Between a bath's tank and the steel deck above it we need a seal that keeps vapour out of the cabinet. The liquid is water, glycol or silicone oil at −20 to 200 °C.

Measure from the tank's centre, x across and y forward, in mm. The tank is 146 × 300 inside. Its flange is 190 × 350 with 30 mm corners, and is flat from 5 mm outside the tank's walls. The deck's sample opening is also 146 wide, and its front edge is at y = 152.

Ten studs pull the flange up at (±87, ±135), (±87, ±45) and (0, ±164). A steel ring on each, 8 across, stops flange and deck 3.5 apart. A cable sleeve, 10 across, passes at (53, −164). Uprights stand at x = ±99.1.

One per bath, 1,500 a year. It should survive the tank being taken down for service.

At 200 °C the usual choice is silicone, and thin sheet flanges cannot press solid rubber evenly. But silicone rubber swells and softens in silicone oil, which splashes and creeps up to this seal, so in an oil bath a silicone sponge may tear when the tank is taken down. I use closed-cell fluoroelastomer (FKM) sponge rated for −20 to 200 °C, which bears all three liquids. The sheet costs several times as much as silicone sponge. It is cut with a steel-rule die, which is cheap for a flat part.

The sheet is 5 mm thick. The rings stop it at 3.5 mm, a squeeze of 30%, however hard the nuts are tightened. Holes of 8.5 mm let the rings through to touch metal on both sides.

The inside is cut 146 mm wide, in line with the tank's walls and the deck's opening, so the sponge does not stand out into the bath. It is 304 mm long, which brings its front edge level with the deck's at y = 152.

Outside it measures 194 × 350 mm. The extra 2 mm along each long side leaves 5.75 mm of sponge beyond the ring holes where the flange's own width would leave 3.75, and still clears the uprights by 2.1 mm.

CAD program (CadQuery, mm):

```python
"""Tank gasket."""

import cadquery as cq

TANK_W = 146
TANK_L = 300
TANK_Y = 15
FLANGE_W = 190
FLANGE_L = 350
FLANGE_R = 30
TANK_STUDS = [(x, y) for x in (-87, 87) for y in (-120, -30, 60, 150)] + [(0, -149), (0, 179)]
TANK_GASKET_T = 5  # closed-cell FKM sponge, as silicone swells in silicone oil
LIMITER_D = 8
HARNESS = (53, -149)
SLEEVE_HOLE = 10.3


def moved(spots, x=0, y=0):
    return [(u + x, v + y) for u, v in spots]


opening = (
    cq.Workplane("XY")
    .rect(TANK_W, TANK_L + 4)
    .extrude(-TANK_GASKET_T)
    .edges("|Z")
    .fillet(2)
)

gasket = (
    cq.Workplane("XY")
    .rect(FLANGE_W + 4, FLANGE_L)
    .extrude(-TANK_GASKET_T)
    .edges("|Z")
    .fillet(FLANGE_R)
    .cut(opening)
    .faces(">Z")
    .workplane(origin=(0, 0, 0))
    .pushPoints(moved(TANK_STUDS, y=-TANK_Y))
    .hole(LIMITER_D + 0.5)
    .faces(">Z")
    .workplane(origin=(0, 0, 0))
    .pushPoints(moved([HARNESS], y=-TANK_Y))
    .hole(SLEEVE_HOLE)
)

result = gasket
```
